Design the part that closes each end of a welded robot frame and holds two shock absorbers for the carriage that runs along it. Heights are from the frame's lower edge, widths from its centreline, in mm.

- Side plates: outer faces at ±325, 5 thick, from 275 to 485 high at this end.
- Two box girders, 100 wide and 150 high: tops at 470, outer faces at ±320. They end against this part.
- Absorbers: thread M36 x 1.5, axes at ±238 and 500 high, adjustable along their axes.
- In a full-speed stop each absorber pushes outward with up to 10 kN.
- Parts of the carriage pass over at 560, so stay below that.
- The frame is S235.
- 24 a year.

The absorbers sit 30 mm above the girders that must take their force, so this plate works in bending as well as closing the frame. It is S235, laser-cut 10 mm thick, and welded to girders and sides.

Two ears rise to 545 mm round the absorbers, 15 under the passing parts. Between them the edge drops to 490. Counting only the ear's own width of 125 mm at the girder's top: 10,000 x 30 / (125 x 10² / 6) = 144 MPa, under the 235 MPa yield. An 8 mm plate would reach 225 and leave nothing in hand.

The M36 x 1.5 threads are tapped straight into the plate. Ten millimetres gives more than six turns, and the fitter sets each absorber by screwing it in or out. The plate's lower edge stops at 275, level with the sides. All corners have a 5 mm radius.

CAD program (CadQuery, mm):

```python
"""Frame end."""

import cadquery as cq

BUFFERS = {"large": (45, 246, 145, 75, 2000, 57, 10), "long": (36, 189, 108, 50, 750, 45, 7),
           "short": (36, 108, 83, 25, 350, 45, 7), "small": (20, 120, 80, 25, 125, 25, 6)}
FRAME_W = 650
FRAME_H = 485
FRAME_TIP = 275
END_T = 10
EAR_TOP, EAR_IN, EAR_ROOT = 545, 222, 200
S_BUFFER_Y, S_BUFFER_Z = 238, 500
BOTH = (-1, 1)

half = [(FRAME_W / 2, FRAME_TIP), (FRAME_W / 2, EAR_TOP), (EAR_IN, EAR_TOP), (EAR_ROOT, FRAME_H + 5)]

result = (
    cq.Workplane("XY")
    .polyline(half + [(-y, z) for y, z in reversed(half)])
    .close()
    .extrude(END_T)
    .edges("|Z")
    .fillet(5)
    .faces(">Z")
    .workplane(origin=(0, 0, END_T))
    .pushPoints([(side * S_BUFFER_Y, S_BUFFER_Z) for side in BOTH])
    .hole(BUFFERS["long"][0])
)
```
